- Function: carry a track sprocket's shaft so that the gearbox behind it sees torque only.
- Datum: the gearbox face; distances run outward along the shaft.
- Gearbox: 70 mm centring recess, 3.5 mm deep; six M8 threads on a 124 mm circle.
- Machine wall: 4 mm plate, inner face at 10 mm, with a 100.5 mm opening and six matching 9 mm holes.
- Shaft: two 6205 bearings (25 × 52 × 15) at 4 to 19 and 54 to 69 mm, pressed on the shaft, which goes in as a unit. A 35 × 52 × 7 lip seal sits outside them.
- The sprocket's hub starts at 84 mm; the track's middle is at 109 mm.
- Load: 2.7 kN peak track pull at 109 mm, any direction; 75 rpm.
- Mud and water outside.
- 600 per year.

The shape is a wide flange with a long nose. Cut from 150 mm bar, about three quarters of the metal would become chips. At 600 a year a cored sand casting is the better blank. Cast iron is stiff, and stress is no issue: the outer bearing takes 2.7 × 97.5 / 50 = 5.3 kN, and 19.5 mm further in that puts 103 N m on the 74 mm barrel, about 3 MPa.

The flange is 150 mm across and 10 mm thick, filling the gap between gearbox and wall, so one set of six screws clamps all three. A 3 mm pilot centres it on the gearbox. A 100 mm shoulder passes the wall opening, and a cone narrows to 71 mm at the nose, which ends at 83 mm, 1 mm short of the sprocket.

One straight 52 mm H7 bore takes both bearings and the seal, so it can be finished in line. The shaft slides in with its bearings, and a circlip groove beyond each holds them endwise.

The part in build123d (millimetres):

```python
"""Drive housing."""

import math
from functools import cache
from build123d import *

BASE = (Align.CENTER, Align.CENTER, Align.MIN)
CLEAR = {3: 3.4, 4: 4.5, 5: 5.5, 6: 6.6, 8: 9, 10: 11, 12: 13, 14: 15}  # clearance holes


def polar(radius, angle, centre=(0, 0)):
    return centre[0] + radius * math.cos(math.radians(angle)), centre[1] + radius * math.sin(math.radians(angle))


def heading(a, b):
    return math.degrees(math.atan2(b[1] - a[1], b[0] - a[0]))


B6205 = (25, 52, 15)
CLIPS = {47: (49.5, 1.85, 1.75), 52: (55, 2.15, 2)}  # DIN 472: groove, its width, ring
CLIP_PLAY = 0.2
HOUSING_FLANGE, HOUSING_FLANGE_T, HOUSING_PCD = 150, 10, 124
DRIVE_SPIGOT, DRIVE_PILOT, DRIVE_PILOT_H = 100, 70, 3
DRIVE_BEARINGS = (4, 54)
SPACER_L = 15
DRIVE_NOSE = DRIVE_BEARINGS[1] + B6205[2] + SPACER_L - 1


def half_section(points):
    """The half section of a round piece about z, from (r, z) corners; a third number is a chamfer on that corner."""
    with BuildSketch(Plane.XZ) as section:
        Polygon(*broken(points), align=None)
    return section.sketch


def broken(points):
    out = []
    for before, p, after in zip(points[-1:] + points, points, points[1:] + points[:1]):
        out += [polar(p[2], heading(p, q), p) for q in (before, after)] if len(p) > 2 else [p]
    return out


def clip_groove(bore, start, way, press=0):
    """Corners of a DIN 472 groove beside the bearing face at start, in falling order."""
    groove, width, _ = CLIPS[bore]
    low, high = sorted((start + way * CLIP_PLAY, start + way * (CLIP_PLAY + width)))
    return [((bore - press) / 2, high), (groove / 2, high), (groove / 2, low), ((bore - press) / 2, low)]


SEAT_R = B6205[1] / 2  # H7: the outer rings stand still, and slide in


def housing_bore(bearings, ends):
    """Corners of a bore for two 6205 between circlips, in falling order."""
    return [(SEAT_R, ends[1], 1), *clip_groove(B6205[1], bearings[1] + B6205[2], 1), *clip_groove(B6205[1], bearings[0], -1), (SEAT_R, ends[0], 1)]


FLANGE_R = HOUSING_FLANGE / 2
DRIVE_HOUSING = [(DRIVE_PILOT / 2 - 0.03, -DRIVE_PILOT_H, 0.5), (DRIVE_PILOT / 2 - 0.03, 0), (FLANGE_R, 0, 0.5), (FLANGE_R, HOUSING_FLANGE_T, 0.5), (DRIVE_SPIGOT / 2, HOUSING_FLANGE_T),
                 (DRIVE_SPIGOT / 2, 24), (37, 42), (35.5, DRIVE_NOSE), *housing_bore(DRIVE_BEARINGS, (-DRIVE_PILOT_H, DRIVE_NOSE))]


@cache
def make_drive_housing():
    with BuildPart() as housing:
        revolve(half_section(DRIVE_HOUSING), Axis.Z)
        with PolarLocations(HOUSING_PCD / 2, 6):
            Cylinder(CLEAR[8] / 2, HOUSING_FLANGE_T, align=BASE, mode=Mode.SUBTRACT)
    return housing.part


result = make_drive_housing()
```
